A 12 V motor drives a spinning wheel's flyer through a 3 mm round polyurethane belt, and this is the pulley on the motor's shaft. Measured from the motor's face, the belt runs in a plane at 9.5 mm, a mounting plate reaches out to 5, and the 5 mm shaft ends at 22. From 10 mm outward the shaft has a flat, 2 mm from its axis. The flyer's yarn guides sweep past at 26.

The driven pulley has a pitch diameter of 80 mm. The motor turns at 3,500 rpm in either direction, gives up to 0.25 N m at stall, and the flyer needs at least 900 rpm against considerable air drag. The belt is slipped off by hand at each bobbin change. 300 a year.

Speed sets the diameter. A pitch of 30 mm against 80 gives 2.67 : 1, or 1,310 rpm before air drag, which leaves a fair margin over 900. A pitch of 20 would give 875 at best.

The groove is 4 mm wide with a round floor, so the 3 mm belt lies freely on it, and the rim stands 2 mm above the pitch line to keep the belt on while it is slipped over by hand. The rim is 6 wide and centred on the belt's plane, 1.5 mm clear of the mounting plate.

A 16 mm hub carries an M4 set screw 17 mm from the motor's face, well onto the flat, so torque in either direction does not rest on friction alone. The hub ends at 21.5, just short of the shaft's end and clear of the guides.

I turn it from 6061 aluminium, with bore and groove in one chucking so that the belt runs true. The bore is 5.03, a close sliding fit. The set screw's hole is tapped in a jig, and the pulley is anodised.

The part in CadQuery (millimetres):

```python
"""Motor pulley. z runs outward along the shaft from the rim's inner face, which lies 6.5 mm from the motor's face."""

import cadquery as cq

BREAK = 0.5  # chamfer on turned edges
SHAFT_D = 5
BELT_D = 3
PULLEY_PITCH_D = 30
RIM_W, RIM_OVER, BELT_GROOVE_R = 6, 4, 2  # RIM_OVER: rim over pitch diameter
PULLEY_HUB_D, PULLEY_L, PULLEY_BORE, SET_SCREW_Z = 16, 15, SHAFT_D + 0.03, 10.5


def belt_groove(pitch_d, z):
    floor = (pitch_d - BELT_D) / 2
    return (
        cq.Workplane("XZ")
        .moveTo(floor + 2 * BELT_GROOVE_R, z)
        .slot2D(4 * BELT_GROOVE_R, 2 * BELT_GROOVE_R)
        .revolve(360, (0, 0, 0), (0, 1, 0))
    )


set_screw_hole = (
    cq.Workplane("XZ", origin=(0, PULLEY_HUB_D / 2, SET_SCREW_Z))
    .circle(4 / 2)  # M4
    .extrude(PULLEY_HUB_D / 2)
)

rim = PULLEY_PITCH_D + RIM_OVER
pulley = (
    cq.Workplane("XZ")
    .polyline([
        (PULLEY_BORE / 2, 0),
        (rim / 2 - BREAK, 0),
        (rim / 2, BREAK),
        (rim / 2, RIM_W - BREAK),
        (rim / 2 - BREAK, RIM_W),
        (PULLEY_HUB_D / 2, RIM_W),
        (PULLEY_HUB_D / 2, PULLEY_L - BREAK),
        (PULLEY_HUB_D / 2 - BREAK, PULLEY_L),
        (PULLEY_BORE / 2, PULLEY_L),
    ])
    .close()
    .revolve(360, (0, 0, 0), (0, 1, 0))
    .cut(belt_groove(PULLEY_PITCH_D, RIM_W / 2))
    .cut(set_screw_hole)
)

result = pulley
```
